Two carbon rails, 12 mm in diameter, run under a drone's frame and carry its equipment tray. I need one part that holds a rail to the frame plate above and, the other way up, to the tray below. Eight per aircraft makes 1,600 a year.

The plate's underside is 11.5 mm above the rail's axis, and the tray's top 11.5 mm below it. Both are 3 mm thick and can be drilled where you like, but the tray's edge is 14.5 mm outboard of the axis. Under the plate, screw heads 1.65 mm high stand right over two of the tray's four blocks. Screws are reached from the far side of plate or tray.

For service the rails slide out lengthwise while your parts stay in place. A 3 g landing puts 230 N on four of them; assume that one takes half. The engine's vibration never stops.

The rail lies midway between plate and tray, so one block serves both ways up. It is 26 mm wide, 10 thick and 20 high. That leaves 3 mm to the opposite face, or 1.35 mm to the screw heads under the plate, and stays inside the tray's edge.

The rail's hole is 12.1 mm, at 11.5 mm from the seating face. A 12 mm hole would have no clearance on a 12 mm rail, which would stick when you draw it through four blocks; the clamp takes up that 0.1 mm. A 1 mm slit runs from it to one side, and one M3 screw does two jobs there. It passes a 3.4 mm hole down to the slit and threads into the jaw beyond, so it closes the jaw on the rail and holds the block to the plate. A second M3 thread on the other side, 8 mm deep, keeps the block in place when the clamp is loosened to draw the rail. Both screws get thread lock against the vibration, fresh each time they are loosened.

115 N is a light load for the 2.45 mm of aluminium beyond the rail. I mill it from 6061-T6 in three set-ups and slit it last, so that the bore is cut in a closed block.

The model, in CadQuery:

```python
"""Rail hanger, the way up that it hangs from the plate.

z = 0 is its seating face, the rail runs along y, and x points outboard.
LOWER_Z and RAIL_Z are the heights of the plate's underside and the rail's axis above the ground.
"""

import cadquery as cq

PITCH = {2: 0.4, 2.5: 0.45, 3: 0.5, 4: 0.7, 5: 0.8, 6: 1.0}  # ISO 261 coarse
CLEAR = {2: 2.4, 2.5: 2.9, 3: 3.4, 4: 4.5, 5: 5.5, 6: 6.6}  # ISO 273 medium

LOWER_Z = 429
SLIT = 1
RAIL_Z = 417.5
RAIL_D = 12
HANGER_BORE = RAIL_D + 0.1  # the rail slides through, and the clamp takes up the play
HANGER_W = 26
HANGER_H = 20
HANGER_T = 10
HANGER_SCREW_X = 9.5
HANGER_SLIT_Z = -10

half, z = HANGER_W / 2, RAIL_Z - LOWER_Z

slit = (
    cq.Workplane("XY", origin=(0, 0, HANGER_SLIT_Z))
    .box(half, 2 * HANGER_T, SLIT, centered=(False, True, True))
)

result = (
    cq.Workplane("XY", origin=(0, 0, -HANGER_H))
    .box(HANGER_W, HANGER_T, HANGER_H, centered=(True, True, False))
    .faces("<Y").workplane(origin=(0, 0, z))
    .hole(HANGER_BORE)
    .edges("%CIRCLE").chamfer(0.3)
    .edges("|Y and <Z and >X").fillet(1.5)
    .edges("|Y and <Z and <X").fillet(6)
    .cut(slit)
    .faces(">Z").workplane(origin=(0, 0, 0))
    # A blind thread, with the core hole three pitches deeper.
    .pushPoints([(-HANGER_SCREW_X, 0)])
    .cboreHole(3 - PITCH[3], 3, 8, 8 + 3 * PITCH[3])
    .pushPoints([(HANGER_SCREW_X, 0)])
    .cboreHole(3, CLEAR[3], -HANGER_SLIT_Z, HANGER_H)
)
```
